Upper shell of a toy rover with a dish on its nose and a solar panel on a mast. Datum: x forward from the mast's axis, y left, z up from the floor.

- Chassis: seam at z 11.2. Sockets for 3 mm pegs at x 40 and −29, y 0, tops at z 8.5.
- Drive module from below: top at z 17.2, x −17.2 to 15, y ±10.5; its two wheels reach x −18, y ±13.2 and z 16. Its pegs, 2.8 long, are 4 mm at x −12 and 3 mm at x 9. It must come out by hand, with some 32 N.
- Mast: shoulder at z 30.8; plug 6.6 mm, 6 long, with a flat at y −2.7. A connector 4.2 × 3 mm drops through its hole first.
- Dish stalk: 4 mm peg, 2.8 long, at x 62, seat at z 15.
- Two tail planes: tabs 4.8 × 2.2 mm, 2.8 deep, at x −36.5, y ±13.2, z 19.4.
- The rims of the front and rear wheels start at y ±19; their hubs reach in to y ±15.8 and ±11, below the seam.
- No tools or glue. 100,000 a year.

All the parts that plug into this shell do so from straight above or below. That lets one open ABS moulding, with 1.3 mm walls, carry every socket without a side core. It parts along its lower seam.

A hump rises to z 30.7 under the mast, so the 6 mm plug has its full depth inside the shell. The hole is open below, and the connector drops through it. Its flat keeps the mast from turning. Over y ±3 this socket is joined to the hump's front wall: a slit between them would be only 0.13 mm wide at y 0, too thin for the mould's steel. Beyond the joint the gap is 1.2 mm or more.

The module's sockets hang from the roof. Their ribs are only 0.03 mm tight, against 0.06 mm for the dish stalk, because the module must come out and the stalk should stay. A web ties the front socket to the back of the moulded driver's head and stiffens it against the module's push.

The tail planes get flat slots, in which they cannot swivel. The slots are 4.9 mm long: at 4.8 mm, just like the tabs, they would leave the rigid ends no play, and the tabs might jam. The sides arch up between x 13 and 37. Air scoops and nose stripe are shallow recesses in the line of draw; the driver's visor lies across it and needs a small side core. The line engraved on each rear nozzle's flank runs up to the tail plane's seat at z 19.4: if it stopped at z 18, its upper end would undercut the draw by 0.2 mm.

The part in build123d (millimetres):

```python
"""Long body."""

import math
from bisect import bisect
from itertools import accumulate
from build123d import *

WALL = 1.3
DRAFT = 1.0
SLOPE = math.tan(math.radians(DRAFT))
LINE_W, LINE_DEEP = 0.5, 0.22  # engraved panel lines
PEG_D, SMALL_PEG_D, PEG_L, BOSS_D, POST_OVER = 4, 3, 2.8, 6.7, 0.5
PEG_PLAY, CRUSH_W, EASY, TIGHT, FIRM = 0.12, 0.8, 0.03, 0.04, 0.06
POST_GAP = 0.1  # a shell's posts stop short of their towers, so that its seam shuts
LEAD_IN = 0.3
UP = (0, 0, 1)
DOWN = (0, 0, -1)
SIDES = (1, -1)
BOX_TOP = 17.2
MOUNTS = [(-2, PEG_D), (19, SMALL_PEG_D)]  # x from the drive axle, and size, of the pegs by which the module plugs in: one way round only, with 32 N
MODULE_X = -10  # the module's drive axle
MAST_D = 8.5
MAST_PLUG_D, MAST_PLUG_L, MAST_FLAT = 6.6, 6, 0.6  # a firm peg, keyed by its flat: 20 N in and out
ROVER_MAST_Z = 30.8
TAIL_SEAT = (-36.5, 13.2, 19.4)  # where the left tail plane plugs in
NOZZLE = [(-42, 10.2, 16.2, 0, 20, 3), (-36, 10.1, 16.3, 0, 20.2, 3), (-30, 10.6, 14.6, 0, 18.5, 3)]
TAIL_SLOT_L, TAIL_TAB_W = 4.9, 2.2  # for a flat tab, so that the plane cannot swivel; the tab is 4.8 long, and has play at its ends
NOZZLE_RING_X, TOWER_Z, REAR_POST_X = -35.6, 8.5, -29
LONG_BASE = 10.6
LONG_TOP = 11.2
LONG_SEAM = [(-70, LONG_TOP), (12.4, LONG_TOP), (13, 14), (15.6, 15.5), (19, 16.6), (22, 17.2), (25, 17.4), (28, 17.1), (31, 16.2),
             (34.4, 14), (37, LONG_TOP), (90, LONG_TOP)]
LONG_HULL = [(-37.5, 14.2, 18.4, 5), (-26, 16.8, 20.8, 6), (-8, 17.6, 22, 7), (6, 17.6, 22.8, 7), (13, 16.2, 23.3, 6), (20, 12, 23.9, 5),
             (28, 9.6, 24.1, 4.4), (41, 8.4, 22.5, 4), (53, 7.4, 19.2, 3.6), (60, 6.6, 15.6, 3.4), (68.5, 6, 14.4, 3.2)]
LONG_HUMP = [(-36.6, 5.5, 21.4, 3.4), (-27, 7.2, 27, 4), (-14, 8, 30.1, 5.5), (-2, 8, 30.7, 6), (6, 8, 30.7, 6)]
SIDE_POD = [(-27, 8, 13, 0, 21, 2.6), (-16, 6.5, 14.8, 0, 24.4, 2.8), (-8, 6.5, 15.2, 0, 25.4, 2.8), (1, 6.5, 14.8, 0, 24.4, 2.8)]
LONG_POSTS = [(x, 0, TOWER_Z) for x in (40, REAR_POST_X)]
DRIVER_X, DRIVER_R, DRIVER_TOP = 10.5, 5.4, 30.2
STALK_X = 62
STALK_Z = 15
STALK_SEAT_D = 7.4


def outline(points, r=0.0):
    """A closed face through (u, v) corners; a third number rounds that corner, r rounds all others."""
    face = Face(Wire.make_polygon([(p[0], p[1], 0) for p in points]))
    face = face if face.normal_at().Z > 0 else Face(Wire.make_polygon([(p[0], p[1], 0) for p in points[::-1]]))
    for u, v, *own in points:
        if radius := own[0] if own else r:
            face = face.fillet_2d(radius, [face.vertices().sort_by_distance((u, v, 0))[0]])
    return face


def oblong(u0, u1, v0, v1, r=0.0):
    return outline([(u0, v0), (u1, v0), (u1, v1), (u0, v1)], r)


def both_sides(half):
    """The corners of one side, followed by their mirror images in v."""
    return [*half, *((u, -v, *r) for u, v, *r in half[::-1] if v)]


def stroke(points, width=LINE_W):
    """A line of that width through (u, v) points, as a face."""
    spots = [Vector(*p) for p in points]
    ways = [(b - a).normalized() for a, b in zip(spots, spots[1:])]
    mitres = [(a + b).cross(Vector(UP)) * (width / 2 / (1 + a.dot(b))) for a, b in zip(ways[:1] + ways, ways + ways[-1:])]
    return outline([tuple(p + m)[:2] for p, m in zip(spots, mitres)] + [tuple(p - m)[:2] for p, m in zip(spots, mitres)][::-1])


def prism(face, axis, start, end, draft=0.0):
    """The face, drawn in (x, y) for axis "z", (x, z) for "y" and (y, z) for "x", run from start to end; it narrows by the draft."""
    plane = {"z": Plane.XY.offset(start), "y": Plane.XZ.offset(-start), "x": Plane.YZ.offset(start)}[axis]
    way = Vector(*(float(axis == name) for name in "xyz")) * (end - start)
    placed = plane * face
    if not draft:
        return Solid.extrude(placed, way)
    return Solid.extrude_taper(placed if placed.normal_at().dot(way) > 0 else -placed, way, draft)


def turned(profile, at=(0, 0, 0), way=UP):
    """A solid of revolution from (radius, height) corners, standing at a point."""
    return Plane(at, z_dir=way) * Solid.revolve(Plane.XZ * outline(profile), 360, Axis.Z)


def rod(at, way, d, length, draft=0.0):
    if not draft:
        return Solid.make_cylinder(d / 2, length, Plane(at, z_dir=way))
    return Solid.make_cone(d / 2, d / 2 - length * math.tan(math.radians(draft)), length, Plane(at, z_dir=way))


def peg(at, way, d=PEG_D, length=PEG_L, root=0.5):
    """A peg with a lead-in, sunk by root into what carries it."""
    return turned([(0, -root), (d / 2, -root), (d / 2, length - LEAD_IN), (d / 2 - LEAD_IN, length), (0, length)], at, way)


def ribbed_pin(d, tight, grip, flat=0.0):
    """A core pin on +z, whose three grooves leave the socket's crush ribs. For a keyed peg it has a flat toward -y, with a rib at each side."""
    rib = (d - tight) / 2
    groove = prism(oblong(-CRUSH_W / 2, CRUSH_W / 2, -d, 0), "z", 0, grip).cut(rod((0, 0, 0), UP, 2 * rib, grip))
    first = [groove]
    if flat:
        first = [prism(oblong(-d, d, -d, flat - (d + PEG_PLAY) / 2), "z", grip, 0, 0.7 * DRAFT),
                 *(prism(oblong(s * d / 6, s * (d / 6 + CRUSH_W), -d, flat - rib), "z", 0, grip) for s in SIDES)]
    mouth = turned([(0, -0.1), (rib + 0.3, -0.1), (rib - 0.05, 0.25), (0, 0.25)])
    return rod((0, 0, grip), DOWN, d + PEG_PLAY, grip, -0.7 * DRAFT).cut(*first, *(Rot(0, 0, 120 * s) * groove for s in SIDES)).fuse(mouth)


def peg_hole(at, way, depth=PEG_L + 0.2, peg_d=PEG_D, tight=TIGHT):
    """The core pin of a socket: ribbed where it grips, drafted beyond."""
    grip = depth if depth < PEG_L + 1 else PEG_L + 0.2
    pin = ribbed_pin(peg_d, tight, grip)
    return Plane(at, z_dir=way) * (pin.fuse(rod((0, 0, grip), UP, peg_d - 0.2, depth - grip, DRAFT)) if depth > grip else pin)


def ribbed_slot(u0, u1, v0, v1, ribs):
    """The outline of a slot for a flat tab of that size: it is wider than the tab, but for a pair of crush ribs at each u."""
    clear, tight = (v1 - v0 + PEG_PLAY) / 2, (v1 - v0 - TIGHT) / 2
    side = [(u0, clear), *((u + du, v) for u in ribs for du, v in ((-0.7, clear), (-0.4, tight), (0.4, tight), (0.7, clear))), (u1, clear)]
    return Pos(0, (v0 + v1) / 2) * outline(both_sides(side))


def boss(at, way, length, d=BOSS_D):
    """A boss that is d across at its free end and thickens toward its root."""
    return rod(at, way, d, length, -0.7 * DRAFT)


def cut(*tools):
    add(list(tools), mode=Mode.SUBTRACT)


def section(x, y0, y1, z0, z1, n, mid, slope, side, tilt=0.0):
    """The outline across x: y0 to y1 wide at height mid, z0 to z1 high; n is 2 for an ellipse and 6 for nearly square (above, below)."""
    y, half, edges = (y0 + y1) / 2, (y1 - y0) / 2, []
    for high, power in [(z1 - mid, n[0])] * (side >= 0) + [(z0 - mid, n[1])] * (side <= 0):
        lean = min(slope * abs(high), 0.6 * half)
        turns = [k * math.pi / 200 for k in range(201)]
        rise = [math.sin(t) ** (2 / power) if 0 < k < 200 else 0 for k, t in enumerate(turns)]
        fine = [(y + (half - lean * r) * math.copysign(abs(math.cos(t)) ** (2 / power), math.cos(t)), mid + high * r) for t, r in zip(turns, rise)]
        run = [0, *accumulate(map(math.dist, fine, fine[1:]))]
        spots = [(bisect(run, s := run[-1] * k / 12) - 1, s) for k in range(1, 12)]
        between = [[a + (b - a) * (s - run[i]) / (run[i + 1] - run[i]) for a, b in zip(fine[i], fine[i + 1])] for i, s in spots]
        ways = [Vector(way * tilt * abs(high), -lean, way * high).normalized() * (run[-1] / 12) for way in SIDES]
        edges.append(Edge.make_spline([Vector(x + tilt * abs(p[1] - mid), *p) for p in (fine[0], *between, fine[-1])],
                                      ways, parameters=list(range(13)), scale=False))
    return Wire(edges + [Edge.make_line((x, y0, mid), (x, y1, mid))] * abs(side))


def domed(end, row, depth, mid):
    """Rows that round off the stretch from an end toward the next row, over that depth."""
    rows = []
    for f in (0.1, 0.22, 0.35, 0.5, 0.65, 0.8, 0.9, 0.97, 1):
        t = depth * (1 - math.sqrt(1 - f * f)) / abs(row[0] - end[0])
        x, y0, y1, z0, z1, *n = (u + (v - u) * t for u, v in zip(end, row))
        y = (y0 + y1) / 2
        rows.append((x, y + (y0 - y) * f, y + (y1 - y) * f, mid + (z0 - mid) * f, mid + (z1 - mid) * f, *n))
    return rows


def even(rows, count):
    """Rows at even steps, on curves that pass through the given ones and never overshoot them."""
    steps = [math.hypot(b[0] - a[0], max(abs(v - u) for u, v in zip(a[1:5], b[1:5]))) for a, b in zip(rows, rows[1:])]
    rates = [[(v - u) / h for u, v in zip(a, b)] for a, b, h in zip(rows, rows[1:], steps)]
    slopes = [rates[0], *([2 * p * q / (p + q) if p * q > 0 else 0 for p, q in zip(a, b)] for a, b in zip(rates, rates[1:])), rates[-1]]
    out = []
    for i in range(count):
        s, k = i * sum(steps) / (count - 1), 0
        while k < len(steps) - 1 and s > steps[k]:
            s, k = s - steps[k], k + 1
        t, h = s / steps[k], steps[k]
        out.append([(1 + 2 * t) * (1 - t) ** 2 * a + t * (1 - t) ** 2 * h * p + t * t * (3 - 2 * t) * b + t * t * (t - 1) * h * q
                    for a, b, p, q in zip(rows[k], rows[k + 1], slopes[k], slopes[k + 1])])
    return out


def body(rows, mid, side=0, wall=0.0, ends=(0, 0), past=(-1, -1), count=22, at=Plane.XY):
    """A smooth solid along x through rows (x, y0, y1, z0, z1, n), widest at height mid, from which it has draft both ways.

    side: only what lies above (1) or below (-1) mid. ends: the depth of a dome at the first and the last row.
    wall: the room inside instead, which reaches past mid; at a square end it stops a wall short (past -1) or runs through (1).
    """
    rows = [(*r[:5], *(r[5] if isinstance(r[5], tuple) else (r[5], r[5]))) for r in rows]
    near = lambda table: zip(table[:1] + table[:-1], table, table[1:] + table[-1:])
    if wall:
        rows = [(r[0], *(r[i] + wall * math.hypot(1, (b[i] - a[i]) / (b[0] - a[0])) * (1 if i % 2 else -1) for i in range(1, 5)), *r[5:]) for a,
                r, b in near(rows)]
    for way, depth, through in zip(SIDES, ends, past):
        first, *rest = rows[::way]
        first = (first[0] - way * wall * through, *first[1:])
        rows = ((domed(first, rest[0], max(depth - wall, 1), mid) if depth else [first]) + rest)[::way]
    sections = []
    for k, (a, r, b) in enumerate(near(even(rows, count))):
        steep = min(math.hypot(1, max(abs(b[1] - a[1]), abs(b[2] - a[2])) / (b[0] - a[0])), 4)
        sections.append(at * section(*r[:5], r[5:], mid - side * wall / 4, 1.5 * SLOPE * steep, side, abs(side) * SLOPE * (1 - 2 * k / (count - 1))))
    return Solid.make_loft(sections)


def crowned(rows):
    """Rows (x, half width, top, n) of a body that stands on its widest line."""
    return [(x, -half, half, 0, top, n) for x, half, top, n in rows]


def tube(at, way, length, peg_d=PEG_D, tight=TIGHT):
    """A socket for a peg: a boss that is cored down to the wall."""
    return boss(at, way, length, BOSS_D - PEG_D + peg_d).cut(peg_hole(at, way, length + 1, peg_d, tight))


def post(x, y, z, top):
    """Hangs from an upper shell, at the height top; its peg enters a tower of the lower shell at z."""
    shoulder = (x, y, z + POST_GAP)
    return rod(shoulder, UP, SMALL_PEG_D + POST_OVER, top - z, -0.8 * DRAFT).fuse(peg(shoulder, DOWN, SMALL_PEG_D))


def beneath(seam):
    """All that lies under a seam of (x, z) corners."""
    return prism(outline([*seam, (seam[-1][0], -40), (seam[0][0], -40)]), "y", -60, 60)


def engrave(faces, axis, start, end, under):
    """Sinks the faces into a curved surface, as far as the body under it."""
    cut(*(solid for face in faces for solid in prism(face, axis, start, end).cut(*under).solids()))


def engrave_sides(faces, inner, outer, under):
    """The same on both flanks, from faces drawn in (x, z)."""
    left = [solid for face in faces for solid in prism(face, "y", inner, outer).cut(*under).solids()]
    cut(*left, *map(other_side, left))


def other_side(shape):
    return shape.mirror(Plane.XZ)


def mast_hole(z, turn=0):
    """The keyed socket for the mast, open below: the lead and its plug drop through it."""
    return Pos(0, 0, z) * Rot(0, 0, turn) * Rot(0, 180, 0) * ribbed_pin(MAST_PLUG_D, FIRM, MAST_PLUG_L + 0.1, MAST_FLAT)


def rover_shell(skins, rooms, seam, posts, base, web):
    """The hollowed skins, with nozzles and seats for the tail planes, sockets for module and mast, and posts for the chassis."""
    x, y, z = TAIL_SEAT
    nozzle, under_nozzle = (body(NOZZLE, base, 1, wall, ends=(2.5, 0), count=14) for wall in (0, LINE_DEEP))
    hollows = [prism(oblong(x - 3.4, x + 3, s * (y - 1.5), s * (y + 1.5), 1), "z", base, z - PEG_L - 0.2, DRAFT) for s in SIDES]
    inside = [tube((MODULE_X + px, 0, BOX_TOP), UP, 16, d, EASY) for px, d in MOUNTS] + [post(*at, ROVER_MAST_Z + 2) for at in posts]
    inside += [rod((0, 0, ROVER_MAST_Z - MAST_PLUG_L), UP, MAST_D + 0.3, 8, -DRAFT), web]
    inside += [prism(oblong(x - 3, x + 2.4, s * (y - 2.3), s * (y + 5), 0.5), "z", z - PEG_L - 0.2, z + 3, -DRAFT) for s in SIDES]
    with BuildPart() as shell:
        add([*skins, nozzle, other_side(nozzle)])
        add(rod((0, 0, ROVER_MAST_Z), DOWN, MAST_D + 0.7, 1.5, -DRAFT))
        cut(rod((0, 0, ROVER_MAST_Z), UP, MAST_D + 0.4, 2))
        cut(rooms[0].fuse(*rooms[1:]).cut(*inside), *hollows)
        cut(beneath(seam), mast_hole(ROVER_MAST_Z))
        add([post(*at, 18) for at in posts])
        cut(*(prism(oblong(x - 4, x + 4, s * (y - 2.2), s * (y + 4)), "z", z, z + 3) for s in SIDES))
        slot = ribbed_slot(x - TAIL_SLOT_L / 2, x + TAIL_SLOT_L / 2, y - TAIL_TAB_W / 2, y + TAIL_TAB_W / 2, (x - 1.2, x + 1.2))
        cut(*(prism(Pos(0, shift) * slot, "z", z, z - PEG_L - 0.3) for shift in (0, -2 * y)))
        # this line runs out at the tail plane's seat, so that it draws
        engrave_sides([stroke([(NOZZLE_RING_X, base), (NOZZLE_RING_X, z + 0.1)])], y + 1.6, y + 5, [under_nozzle])
    return shell.part


hull = lambda wall: body(crowned(LONG_HULL), LONG_BASE, 1, wall, ends=(0, 4), count=28)
hump = lambda wall: body(crowned(LONG_HUMP), LONG_BASE + 5, 1, wall, count=14)
pod = lambda wall: body(SIDE_POD, LONG_BASE + 8, 1, wall, ends=(3, 4), count=16)
helmet = lambda wall: turned([(0, 20), (DRIVER_R + 0.2 - wall, 20), (DRIVER_R - wall, DRIVER_TOP - wall, DRIVER_R - wall - 0.4),
                              (0, DRIVER_TOP - wall)], (DRIVER_X, 0, 0))
skins, rooms = ([hull(wall), hump(wall), pod(wall), other_side(pod(wall)), helmet(wall)] for wall in (0, WALL))
seat, socket_x = (STALK_X, 0, STALK_Z), MODULE_X + MOUNTS[1][0]
# ties the module's front socket to the driver's back
web = prism(oblong(5.2, socket_x + 1.4, -5, 5), "z", 21.2, DRIVER_TOP, -DRAFT).cut(rod((socket_x, 0, 20), UP, SMALL_PEG_D + 0.6, 12))
# joins the mast's socket to the hump's front wall, where a slit would be too thin for the mould's steel
web = web.fuse(prism(oblong(3, 5.5, -3, 3), "z", ROVER_MAST_Z - MAST_PLUG_L, DRIVER_TOP, -DRAFT))
with BuildPart() as shell:
    add(rover_shell(skins, rooms, LONG_SEAM, LONG_POSTS, LONG_BASE, web))
    add(rod(seat, DOWN, STALK_SEAT_D, PEG_L + 0.2))
    cut(rod(seat, UP, STALK_SEAT_D, 8, -DRAFT), peg_hole(seat, DOWN, PEG_L + 0.3, tight=FIRM))
    engrave([oblong(-4.4, 4.4, 24.8, 27.2, 0.8)], "x", DRIVER_X + 1.5, DRIVER_X + 7, [helmet(LINE_DEEP)])  # the driver's visor
    engrave([outline([(22, -1.3), (54, -0.6), (54, 0.6), (22, 1.3)])], "z", 15, 26, [hull(LINE_DEEP)])
    engrave([oblong(1.5, 8, s * 9.5, s * 13.5, 1) for s in SIDES], "z", 20, 25, [hull(0.3)])  # air scoops

result = shell.part
```
